Inside a pipette's handle, one part must hold the motor in line with a lower unit that users unscrew. Quantity: 20,000 a year.

Heights are from the foot of the handle's two shells (27.6 mm wide, 1.8 mm wall), on the piston's axis.

- Lower unit: thread M14 x 1, heights -7 to 1; a 9.9 mm sleeve inside it reaches 10. A collar, 18.8 mm inside and 22.6 outside, surrounds the thread from -9.5, where it stands on a 27 mm flange, up to -3.
- Motor: seat at 50, nose 8 mm by 1.5, screws 10 mm either side.
- Screw carrier: 5.8 mm; its vane, 2.1 thick, reaches 10 mm back and runs between 19.5 and 47. It must not turn.
- Light gate: seat 6.5 mm behind the axis at 24, screws 6.5 mm either side.
- Push bar: 2.5 mm, 10.3 mm in front; its head stops at -1.8, and its 3.8 mm return spring stands at 50.
- Shell screws, 2.2 mm, rising 25° forwards: 9.5 mm either side at 15, 9 mm at 37. The lower bosses leave 2.2 mm between them.
- Load: 50 N upwards on the thread.

Motor, thread and carrier share one axis, so they share one moulding, in PBT with 30% glass for stiffness and steady size.

A hollow column joins the lower thread to a 2 mm deck for the motor. A 2.4 mm slot in its back guides the vane and keeps the screw from turning. Two bosses beside the slot carry the light gate.

At the foot a ring of 27.6 mm continues the line of the handle. Its shoulder bears on the ends of the shells, so a 50 N push goes into them directly and not only through the screws. The ring also surrounds the lower unit's collar with about 1 mm of air.

The push bar runs in 2.8 mm holes at web and deck, some 50 mm apart, which keep it upright.

Four lugs, 2.2 mm thick, lean 25° with the screws. Their holes are square because two slides of the mould meet there. A separate core forms the M14 thread and unscrews.

CAD program (CadQuery, mm):

```python
"""Chassis. The foot of the shells, height 0 in the brief, is at z = 161 (GRIP_FOOT); the front is towards -y."""

from math import cos, radians, sin

import cadquery as cq

RING_FOOT, GRIP_FOOT = 152.5, 161
SHAFT_TOP = 162
WEB, DECK = 159.2, 211  # under side of the chassis's web, top of its motor deck
DECK_T, DECK_HALF, TONGUE = 2, 7.5, 3.5
PISTON_L = 45.5
PISTON_END = 105
OVERRUN = 2.5
CORE_H = 6
CORE_SEAT = 4
CORE_FOOT = PISTON_END + PISTON_L - CORE_SEAT
POLE = CORE_FOOT + CORE_H  # foot of the screw carrier, OVERRUN above its lowest place
CARRIER_L = 38.5
VANE_H = 8
VANE_SLOT = 2.4
EAR_X = 10
NOSE_D = 8
NOSE_H = 1.5
SLOT_FOOT = POLE + CARRIER_L - VANE_H - OVERRUN - 1
GATE_Z = 185
GATE_Y = 6.5
GATE_X = 6.5
SHAFT_THREAD = (14, 1, 8)
RING_D = 27.6
BAR_D = 2.5
BAR_Y = -10.3
LEAN = 25
CASE_SCREWS = [(9.5, 176), (12.5, 227), (19.9, 295)]  # x, height on the seam
CHASSIS_SCREW = (9, 198)
LUGS = [CASE_SCREWS[0], CHASSIS_SCREW]  # the chassis is clamped by the lowest case screws and by a pair of its own
FILLED_PILOT = 1.87
CLEAR = 2.4
BOSS_D = 4.6
BOSS_FACE = 1.1
UP = (True, True, False)


def turned(*corners):
    """A half section (x, z) revolved about the handle's axis."""
    return cq.Workplane("XZ").polyline(corners).close().revolve(360, (0, 0, 0), (0, 1, 0))


def across(*corners, width=80):
    """A side view (y, z) drawn out across the handle."""
    return cq.Workplane("YZ").polyline(corners).close().extrude(width / 2, both=True)


ring, thread, foot, web, top = RING_D / 2, SHAFT_THREAD[0] / 2, SHAFT_TOP - SHAFT_THREAD[2], GRIP_FOOT, DECK - DECK_T
thick, high = 2 * BOSS_FACE / cos(radians(LEAN)), BOSS_FACE / sin(radians(LEAN))

chassis = turned(
    (0, foot), (thread + 1.4, foot), (thread + 1.5, WEB), (ring - 1.6, WEB), (ring - 1.5, RING_FOOT), (ring - 0.1, RING_FOOT), (ring, web),
    (11.6, web), (11.5, web + 1), (8.3, web + 1.4), (6.6, web + 3), (6.5, 173), (5, 175), (5.2, top), (0, top),
)
chassis = chassis.faces("<Z").edges(cq.selectors.RadiusNthSelector(-1)).fillet(0.5)
chassis = chassis.edges(cq.selectors.RadiusNthSelector(-1)).fillet(0.3)
chassis = chassis.cut(cq.Workplane("XY", origin=(0, -DECK_HALF - 5, web)).box(6, 8.4, 4, centered=UP))

for x, z in LUGS:  # they lean with the shells' bosses
    chassis = chassis.union(across((-thick, z - high), (0, z - high), (thick, z + high), (0, z + high), width=2 * x + BOSS_D))
for x, z in LUGS:  # square holes, in which the mould's two slides meet
    for side in (-1, 1):
        plane = cq.Plane((x * side, 0, z), (1, 0, 0), (0, -cos(radians(LEAN)), sin(radians(LEAN))))
        chassis = chassis.cut(cq.Workplane(plane).box(CLEAR, CLEAR, 4 * BOSS_FACE))

deck = cq.Workplane("XY", origin=(0, 0, top)).box(2 * EAR_X + 5.2, 2 * DECK_HALF, DECK_T, centered=UP).edges("|Z").fillet(5)
tongue = cq.Workplane("XY", origin=(0, BAR_Y / 2, top)).slot2D(-BAR_Y + 2 * TONGUE, 2 * TONGUE, 90).extrude(DECK_T)
chassis = chassis.union(deck.union(tongue))

ears = cq.Workplane("XY", origin=(0, 0, DECK - 7)).pushPoints([(-EAR_X, 0), (EAR_X, 0)])
chassis = chassis.union(ears.circle(BOSS_D / 2).extrude(7))
chassis = chassis.cut(ears.circle(FILLED_PILOT / 2).extrude(7))

# bosses for the light gate
gate = cq.Workplane("XZ", origin=(0, GATE_Y, 0))
gate_screws = [(-GATE_X, GATE_Z), (GATE_X, GATE_Z)]
chassis = chassis.union(gate.pushPoints(gate_screws).circle(BOSS_D / 2).extrude(GATE_Y, taper=-1))
chassis = chassis.union(gate.center(0, GATE_Z).rect(2 * GATE_X, 1.6).extrude(GATE_Y, taper=-1))
chassis = chassis.cut(gate.pushPoints(gate_screws).circle(FILLED_PILOT / 2).extrude(GATE_Y - 1))

chassis = chassis.cut(turned(
    (0, foot), (thread, foot), (thread, SHAFT_TOP), (5.1, SHAFT_TOP), (5, 172), (3.05, 173.5), (3.4, DECK - NOSE_H),
    (NOSE_D / 2 + 0.05, DECK - NOSE_H), (NOSE_D / 2 + 0.05, DECK), (0, DECK),
))
# the vane's slot keeps the screw from turning
chassis = chassis.cut(cq.Workplane("XY", origin=(0, 5, SLOT_FOOT)).box(VANE_SLOT, 10, 40, centered=UP))
chassis = chassis.cut(cq.Workplane("XY", origin=(0, BAR_Y, WEB)).circle(BAR_D / 2 + 0.15).extrude(DECK - WEB))

result = chassis
```
